- Closes a server's front around its ports, lets cooling air in, and holds drive cage, card cage and boot device.
- Datum (mm): x=0 middle, y=0 chassis front edge, z=0 ground. Panel face at y 13.
- Chassis: floor top z 2.5, left wall inside x -177.5. Rivets 3.2 at y 6.5: floor x -160/-100/-42/69, wall z 15/64.5. Floor rivet tails reach z 6.7.
- System board: front edge y 15, underside z 6.5.
- Port openings, centre (x,z): USB 15.6 x 16.8 (-134,16.4) (-113,16.4); RJ45 17 x 14.6 (-90,15.3); button 7 x 7 (-62,11.8); network card 77 x 14.4 (20,13), its M3 screw (65,12).
- Boot device 20 x 42 at (-162.5,54); M3 screws from the front, z 28/80.
- Drives: x -137.6 to -56.4 open above z 28; cage screws x -144.8/-49.2, z 36/76.
- Card cage: open x -39.6 to 75 above z 23.5; its feet rest at z 22, x -28.5/68, screwed from above at y 6.5.
- Supply cage starts at x 90; lid underside z 86.5.
- 20,000 yearly.

This is one stamping of 1 mm galvanised steel. All its flanges point forward. Turned to the rear, the floor flange would put rivet tails at z 6.7 under a board whose underside is at 6.5, and they would touch.

The drive and card openings run out through the top edge. The card cage needs this, because its feet and one side reach forward through the panel as it is lowered in from above. The drive cage goes down wholly behind the panel. Two tabs, 11 mm wide, bend forward at z 22 as seats for the card cage's feet. Each has a tapped collar pointing down, and so has the network card's screw hole, pointing back. That gives 2.1 mm of M3 thread without nuts. Screws for the drive cage and boot device only pass through, in 3.4 mm holes.

The sheet left between the ports gets 30 air holes, 4 mm square at 5.5 mm pitch, with 1.5 mm webs.

One weak place is the strip above the network card's mouth, 3.3 mm high and 77 mm long. The card cage, screwed to the tabs at both its ends, has to steady it.

The strip below the mouth is only 1.3 mm high and 77 mm long, so the floor flange runs on under it, unbroken from x -170 to 76. Without the flange, a push of 10 N at the strip's middle gives 10 x 77 / 8 = 96 Nmm, or about 440 MPa, and bends it for good. The flange's flat part, 12 mm deep in the direction of the push, has a section modulus of 1 x 12 x 12 / 6 = 24 mm3, which brings this down to 4 MPa. The mouth is punched after bending, from the front, as its edge is only 1.3 mm from the bend and would be pulled out of shape.

The model, in CadQuery:

```python
"""Front panel."""

import cadquery as cq

HEIGHT = 87.5
T, R, COLLAR = 1, 1, 1.1  # sheet, inner bend radius, height of a tapped M3 collar
BEND = R + T
M3_CLEAR = 3.4
RIVET_HOLE = 3.3
WALL = 178.5
UNDER = 1.5
ROOF = 85.6
FLOOR = UNDER + T
INNER = WALL - T
FLANGE_Y = 6.5  # row of fasteners in the forward flanges
FRONT_RIVETS, FRONT_SIDE_RIVETS = (-160, -100, -42, 69), (15, 64.5)
FACE = 13  # front panel
BOARD_Z = UNDER + 5
BOARD_T = 2
BOARD_TOP = BOARD_Z + BOARD_T
USB_X, RJ45_X, POWER_X = (-134, -113), -90, -62
PSU_X = 128
PSU_BAY = 37
DRIVE_X = -97
DRIVE_BAY = 40.4
DRIVE_SCREWS = [(DRIVE_X + s * 47.8, z) for s in (-1, 1) for z in (36, 76)]
BOOT_X, BOOT_Z, BOOT_SIZE = -162.5, 54, (20, 126, 42)
BOOT_SCREWS = [(BOOT_X, BOOT_Z + z) for z in (-26, 26)]
SHELF_X = -38
RISER_FEET, FOOT_Z, FOOT = (-28.5, 68), 22, 11
NIC_X, NIC_SIZE, NIC_SCREW = 20, (76, 115), (65, 12)  # OCP NIC 3.0


def front(y):
    """Faces forward: a negative depth goes to the rear."""
    return cq.Workplane("XZ", origin=(0, y, 0))


def level(z):
    return cq.Workplane("XY", origin=(0, 0, z))


def rect(u, v):
    """Block through the thickness of the front panel."""
    middle = ((u[0] + u[1]) / 2, (v[0] + v[1]) / 2)
    return front(FACE).center(*middle).rect(u[1] - u[0], v[1] - v[0]).extrude(-T)


def tiles(centres, size, radius):
    """Rounded blocks through the thickness of the front panel."""
    return front(FACE).pushPoints(centres).rect(*size).extrude(-T).edges("|Y").fillet(radius)


def discs(plane, centres, diameter, depth):
    return plane.pushPoints(centres).circle(diameter / 2).extrude(depth)


def grid(middle, pitch, count):
    return [
        (middle[0] + (i - (count[0] - 1) / 2) * pitch[0], middle[1] + (j - (count[1] - 1) / 2) * pitch[1])
        for i in range(count[0])
        for j in range(count[1])
    ]


def fold(origin, normal, start, lip, length):
    """Flange that runs to the rear and is bent at a right angle into the front panel."""
    back = FACE + T
    return (
        cq.Workplane(cq.Plane(origin=origin, xDir=(0, 1, 0), normal=normal))
        .moveTo(start, 0)
        .lineTo(back - BEND, 0)
        .tangentArcPoint((BEND, BEND))
        .lineTo(back, lip)
        .lineTo(FACE, lip)
        .lineTo(FACE, BEND)
        .tangentArcPoint((-R, -R))
        .lineTo(start, T)
        .close()
        .extrude(length)
    )


low, band = FLOOR + BEND, FOOT_Z + 1.5

panel = rect((-INNER + BEND, PSU_X - PSU_BAY - 1.5), (low, ROOF))
panel = panel.cut(tiles([(DRIVE_X, (28 + HEIGHT + 2) / 2)], (2 * DRIVE_BAY + 0.4, HEIGHT + 2 - 28), 1))
panel = panel.cut(rect((SHELF_X - 1.6, RISER_FEET[1] + FOOT / 2 + 1.5), (band, HEIGHT + 2)))

panel = panel.union(fold((-INNER, 0, 72), (0, 0, -1), 0, 4, 65))
panel = panel.union(fold((-170, 0, FLOOR), (1, 0, 0), 0, BEND + 1, 246))  # unbroken, to stiffen the strip below the NIC bay
for x in RISER_FEET:
    panel = panel.cut(rect((x - (FOOT + 3) / 2, x + (FOOT + 3) / 2), (FOOT_Z - 3, band)))
    panel = panel.union(fold((x + FOOT / 2, 0, FOOT_Z), (-1, 0, 0), 1, 4, FOOT))

# tapped M3 collars
feet = [(x, FLANGE_Y) for x in RISER_FEET]
panel = panel.union(discs(level(FOOT_Z - T), feet, 3 + T, -COLLAR))
panel = panel.cut(discs(level(FOOT_Z), feet, 3, -(T + COLLAR)))
panel = panel.union(discs(front(FACE + T), [NIC_SCREW], 3 + T, -COLLAR))
panel = panel.cut(discs(front(FACE), [NIC_SCREW], 3, -(T + COLLAR)))

vents = grid((-158.5, 15), (5.5, 5.5), (5, 3)) + grid((-47.5, 15), (5.5, 5.5), (3, 3)) + grid((-73.5, 15), (5.5, 5.5), (2, 3))
panel = (
    panel.cut(tiles([(x, BOARD_TOP + 7.9) for x in USB_X], (15.6, 16.8), 0.5))  # stacked USB A
    .cut(tiles([(RJ45_X, BOARD_TOP + 6.8)], (17, 14.6), 0.5))  # RJ45 jack
    .cut(tiles([(POWER_X, BOARD_TOP + 3.3)], (7, 7), 0.5))  # power button
    .cut(tiles([(NIC_X, 13)], (NIC_SIZE[0] + 1, 14.4), 0.5))  # OCP NIC bay, punched after bending
    .cut(tiles([(BOOT_X, BOOT_Z)], (BOOT_SIZE[0] + 0.4, BOOT_SIZE[2] + 0.4), 0.5))
    .cut(discs(front(FACE), DRIVE_SCREWS + BOOT_SCREWS, M3_CLEAR, -T))
    .cut(tiles(vents, (4, 4), 0.5))
)

panel = panel.cut(discs(level(FLOOR), [(x, FLANGE_Y) for x in FRONT_RIVETS], RIVET_HOLE, T))
side = cq.Workplane("YZ", origin=(-INNER, 0, 0))
panel = panel.cut(discs(side, [(FLANGE_Y, z) for z in FRONT_SIDE_RIVETS], RIVET_HOLE, T))

result = panel
```
